- The only button on a small toy quadcopter. A thumb presses it to work a switch on the circuit board below.
- Datum: the board's top face and the switch's axis.
- Switch: body 4.5 mm square and 3 mm high. Its round stem is 2 mm in diameter, ends at 7.0 mm, travels 0.25 mm and needs 2.5 N.
- Opening in the shell above: a rounded triangle, one point toward the nose. Its corner arcs have a radius of 1.95 mm and centres 5.7 mm from the axis. It runs from 7.3 to 8.2 mm high.
- Below 7.3 mm the room widens to corner arcs of 2.8 mm about the same centres.
- The button is set in place first, and the shell is then lowered over it. It must not fall over meanwhile, or come out later.
- Board and shell may sit 0.3 mm closer than drawn; the switch must still be released.
- 100,000 a year.

The button has to stand by itself on a 2 mm stem, so I give it a deep socket: a 2.1 mm bore that reaches 3.5 mm down the stem. Its mouth stays 0.5 mm above the switch body, twice the travel.

A flange 0.9 mm wide keeps it under the shell. At rest the flange hangs 0.35 mm below its seat, so the 0.3 mm of tolerance cannot hold the switch down. The top stands at 9.5 mm, 1.3 mm proud of the shell, where a thumb finds it.

It is injection moulded in ABS, which is stiff and takes a good surface. The body is hollow, with a 1.1 mm top. Three 1 mm ribs join the socket to the sides, so that a hard press is spread over the whole cap. The flange's point is cut back by 0.6 mm. The gate goes on that flat, where its stub clears the shell.

The part in CadQuery (millimetres):

```python
"""Button. Its socket slips over the switch's long stem, so it stands on the board while the shell is closed over it.
The board's top face lies at z = 4, and the switch's axis at x = 0, y = 17. The nose is toward -y."""

import math
import cadquery as cq

STIFF_WALL = 1  # of the small ABS pieces
DRAFT = 0.7
ROOT_R = 0.3  # of inside corners
PLAY = 0.1
BUTTON_Y, BUTTON_SPAN, BUTTON_R = 17, 5.7, 1.7
BUTTON_TOP = 13.5
BUTTON_FLOAT = 0.35  # it rests on the switch, this far under its seat, so that no tolerance holds the switch down
BUTTON_FLANGE, BUTTON_FLANGE_T, BUTTON_SEAT, BUTTON_SOCKET_L = 0.9, 1.1, 11.3, 3.5
BUTTON_GATE_FLAT = 0.6  # the flange's point is cut back, so that the gate's vestige clears the shell
BOARD_Z = 3.2
BOARD_T = 0.8
SWITCH_H = 7
PLUNGER_D = 2


def tan(degrees):
    return math.tan(math.radians(degrees))


def button_prism(base, tip, grow=0, draft=DRAFT):
    """A prism that has the button's outline at height base and narrows toward height tip."""
    plane = cq.Plane((0, BUTTON_Y, base), (0, -1, 0), (0, 0, 1))
    return (
        cq.Workplane(plane)
        .polygon(3, 2 * BUTTON_SPAN)
        .offset2D(BUTTON_R + grow)
        .extrude(tip - base, taper=draft)
    )


flange, ceiling, seat = BUTTON_SEAT - BUTTON_FLOAT, BUTTON_TOP - BUTTON_FLANGE_T, BOARD_Z + BOARD_T + SWITCH_H
under, mouth, bore = flange - BUTTON_FLANGE_T, seat - BUTTON_SOCKET_L, (PLUNGER_D + PLAY) / 2
root = ceiling + STIFF_WALL / 2

gate_y = BUTTON_Y - BUTTON_SPAN - BUTTON_R - BUTTON_FLANGE + BUTTON_GATE_FLAT
gate = cq.Workplane("XZ", origin=(0, gate_y, flange)).rect(20, 20).extrude(5)

socket_r = bore + STIFF_WALL
socket = cq.Workplane(
    obj=cq.Solid.makeCone(
        socket_r, socket_r + (root - mouth) * tan(DRAFT), root - mouth, cq.Vector(0, BUTTON_Y, mouth)
    )
)

part = (
    button_prism(flange, BUTTON_TOP, draft=1)
    .faces(">Z")
    .edges()
    .fillet(0.6)
    .union(button_prism(under, flange, BUTTON_FLANGE).cut(gate))
    .cut(button_prism(under, ceiling, -STIFF_WALL, 1))
    .union(socket)
    .edges()
    .filter(lambda e: abs(e.Center().z - ceiling) < PLAY)
    .fillet(ROOT_R)
)

# Three ribs carry a hard press from the socket to the sides
reach = BUTTON_SPAN / 2 + BUTTON_R - STIFF_WALL / 2
more = 2 * (root - seat) * tan(DRAFT)
rib = (
    cq.Workplane("YX", origin=(0, BUTTON_Y, root))
    .center(reach / 2, 0)
    .rect(reach + more, STIFF_WALL + more)
    .extrude(root - seat, taper=DRAFT)
)
for angle in (0, 120, 240):
    part = part.union(rib.rotate((0, BUTTON_Y, 0), (0, BUTTON_Y, 1), angle))

stem = (
    cq.Workplane("XZ", origin=(0, BUTTON_Y, 0))
    .polyline(
        [
            (0, mouth),
            (bore + 0.25, mouth),
            (bore, mouth + 0.4),
            (bore, seat),
            (bore / 2, seat),
            (bore / 2, ceiling),
            (0, ceiling),
        ]
    )
    .close()
    .revolve(360, (0, 0), (0, 1))
)

result = part.cut(stem)
```
